The magnet that shakes a parts feeder's bowl has an E-shaped steel core, and this part carries its 220 V winding on the middle leg, which is 22 x 30 mm, with a window 13 mm wide and 28.7 mm deep at either side. Measured from the pole faces, a moving steel plate hangs 0.64 mm above; the winding needs a space 9 mm thick and 26 mm long all round the leg, with at least 2.5 mm of creepage from copper to core, and is soaked in epoxy afterwards. The magnet stands in a round recess of 100 mm, 100 are needed a year, and there is no money for a mould.

This is a bobbin: a thin tube between two flanges. In the 13 mm window every millimetre counts, so the tube's wall is 1 mm, with 0.2 mm of play on the leg. With 9 mm of copper, 2.8 mm of air stays to the outer leg.

The flanges are 1 mm thick and stand 2.5 mm out past the winding all round. That is the creepage asked for. They measure 47.4 x 55.4 mm, which clears the outer legs by 0.3 mm, and their corners follow the winding's curve. The upper flange ends 0.5 mm below the pole faces, out of the moving plate's way.

PA12 insulates and is tough enough at 1 mm to be wound on. Printed from powder, the deep groove between the flanges needs neither supports nor a split mould, and 100 a year wouldn't pay for one.

CAD program (OpenSCAD, mm):

```openscad
// Bowl coil former.

$fn = 96;

FEEDER_BASE_Z = 850;  // top
CARRIER_Z = 888;  // underside
MAGNET_FOOT_T = 4.76;
ARMATURE_T = 7.94;
MAGNET_GAP = 0.64;
COIL_AIR = 2;  // widens the core's windows: 2.8 of air and 2.5 of creepage from winding to core, for 230 V to IEC 60664-1
POLE_Z = CARRIER_Z - ARMATURE_T - MAGNET_GAP;

leg = 22;  // width of the middle leg
stack = 30;
floor_z = FEEDER_BASE_Z - 15;  // height of the foot's seat
core_window = POLE_Z - floor_z - MAGNET_FOOT_T - leg / 2;
ends = [-core_window, -0.5];
eps = 0.01;

// A rectangle about the z axis, extruded between two heights.
module slab(width, height, ends, radius = 0) {
    translate([0, 0, ends[0]])
        linear_extrude(ends[1] - ends[0])
            offset(r = radius)
                square([width - 2 * radius, height - 2 * radius], center = true);
}

difference() {
    union() {
        slab(leg + 2.4, stack + 2.4, ends, 1.2);
        for (z = [ends[0], ends[1] - 1])
            slab(2 * (leg + COIL_AIR) - 0.6, stack + leg + 3.4, [z, z + 1], leg / 2 + 1.7);
    }
    slab(leg + 0.4, stack + 0.4, [ends[0] - eps, ends[1] + eps]);
}
```
